The moving iron of a starter solenoid pulls the shift lever through a plastic link and, at the end of its 13 mm stroke, pushes a switch pin. Distances run from the core's flat stop face toward the lever, with the part fully in.
- Core: flat ring, 20 to 28 mm across, at 0; inside it a cone, 20 mm narrowing to 14 mm at 6 mm. The flats must meet first.
- Guide tube: 29.2 mm bore, open end at 46.4 mm. The fitter slides the body over this part without seeing it.
- Return spring, 12 mm outside, and 4.9 mm switch pin: both bear at 31 mm.
- Link: 13.6 mm shank, with a flange 19 mm across and 3 mm thick, whose lever-side face is at 59 mm. A steel washer, 22 mm outside, 13.8 mm bore, 1.5 mm thick, lies on that face.
- The joint must hold 700 N for good.
- Greased; 50,000 a year.

Magnetic softness and a joint formed in place suit the same steel: C10C, cold forged, annealed, turned, ground and nickel plated. The diameter is 29.0 mm, for 0.2 mm of play in the tube. A 3 mm lead-in at 20° finds the tube's mouth when the fitter cannot see it.

The inner end is hollowed to follow the core's cone, from 20.8 to 14.4 mm across and 6.4 mm deep. That leaves 0.4 mm at the cone's tip, so the flat faces take the blow. A 13 mm well, 31 mm deep, holds the return spring, and its floor drives the pin.

At the nose, a 19.2 mm pocket takes the link's flange and a 22.2 mm step the washer. A thin rim is then rolled inward over the washer to a 20.2 mm opening, with no screw or ring to work loose. The rolled edge is 1.2 mm thick, so 700 N shears it at 700 / (π × 22 × 1.2) = 8.4 MPa.

The model, in FreeCAD:

```python
"""Plunger. Its z runs from the shoulder of its nose, level with the lever-side face of the link's flange, toward the core, whose flat stop face is at PLUNGER_L when the plunger is fully in. SEAT_Z and PLUNGER_Z run from the solenoid's mounting face. With open_rim, the rim stands straight and that high, as before it is rolled over the link washer."""

import math
import FreeCAD as App
import Part
from FreeCAD import Vector

BREAK = 0.4  # chamfers and roots of turned steps
SEAT_Z = 46
SLEEVE_D, SLEEVE_T = 30, 0.4  # tube as drawn
SLEEVE_BORE = SLEEVE_D - 2 * SLEEVE_T
POLE_H = 8
CONE_D, CONE_TIP_D, CONE_H = 20, 14, 6
STROKE = 13
SET_IN = 6
SEATED = SET_IN + STROKE
PLUNGER_D, PLUNGER_Z = SLEEVE_BORE - 0.2, -40
NOSE_D, NOSE_TAPER = 27, 2
RIM_D, RIM_BORE, RIM_H, RIM_R = 24.4, 20.2, 2.7, 1.4
PLUNGER_L = SEAT_Z - POLE_H - SEATED - PLUNGER_Z
LEAD_IN, LEAD_IN_ANGLE = 3, 20  # finds the sleeve when the case is slid over the hooked plunger
WELL_D, WELL_DEPTH = 13, 31  # takes the return spring; its floor pushes the switch pin
CONE_PLAY = 0.4  # the flat pole faces meet, not the cones
PLAY = 0.2  # on the diameter of moulded and punched pieces
LINK_FLANGE_D = 19
LINK_FLANGE_T = 3
WASHER_D, WASHER_T, WASHER_GAP = 22, 1.5, 0.2  # it bears on the link's flange, clear of the plunger's step


def lean(height, angle):
    return height * math.tan(math.radians(angle))


def circles(shape, radius, z):
    return [
        e
        for e in shape.Edges
        if isinstance(e.Curve, Part.Circle)
        and abs(e.Curve.Radius - radius) < 1e-5
        and abs(e.Curve.Center.z - z) < 1e-5
    ]


open_rim = 0

seat, pocket, cone_floor = (WASHER_D + PLAY) / 2, (LINK_FLANGE_D + PLAY) / 2, PLUNGER_L - CONE_H - CONE_PLAY
rolled = [(seat, -WASHER_T), (RIM_BORE / 2, -WASHER_T), (RIM_BORE / 2, -RIM_H), (RIM_D / 2, -RIM_H)]
rim = [(seat, -open_rim), (RIM_D / 2, -open_rim)] if open_rim else rolled
points = [
    (0, LINK_FLANGE_T),
    (pocket, LINK_FLANGE_T),
    (pocket, WASHER_GAP),
    (seat, WASHER_GAP),
    *rim,
    (RIM_D / 2, 0),
    (NOSE_D / 2, 0),
    (PLUNGER_D / 2, NOSE_TAPER),
    (PLUNGER_D / 2, PLUNGER_L - LEAD_IN),
    (PLUNGER_D / 2 - lean(LEAD_IN, LEAD_IN_ANGLE), PLUNGER_L),
    ((CONE_D + 2 * CONE_PLAY) / 2, PLUNGER_L),
    ((CONE_TIP_D + CONE_PLAY) / 2, cone_floor),
    (WELL_D / 2, cone_floor),
    (WELL_D / 2, PLUNGER_L - WELL_DEPTH),
    (0, PLUNGER_L - WELL_DEPTH),
]

section = Part.Face(Part.makePolygon([Vector(x, 0, z) for x, z in [*points, points[0]]]))
plunger = section.revolve(Vector(0, 0, 0), Vector(0, 0, 1), 360)

plunger = plunger.makeFillet(BREAK, circles(plunger, RIM_D / 2, 0))
if not open_rim:
    plunger = plunger.makeFillet(RIM_R, circles(plunger, RIM_D / 2, -RIM_H))
    plunger = plunger.makeFillet(BREAK, circles(plunger, RIM_BORE / 2, -RIM_H))

result = plunger
Part.show(result)
```
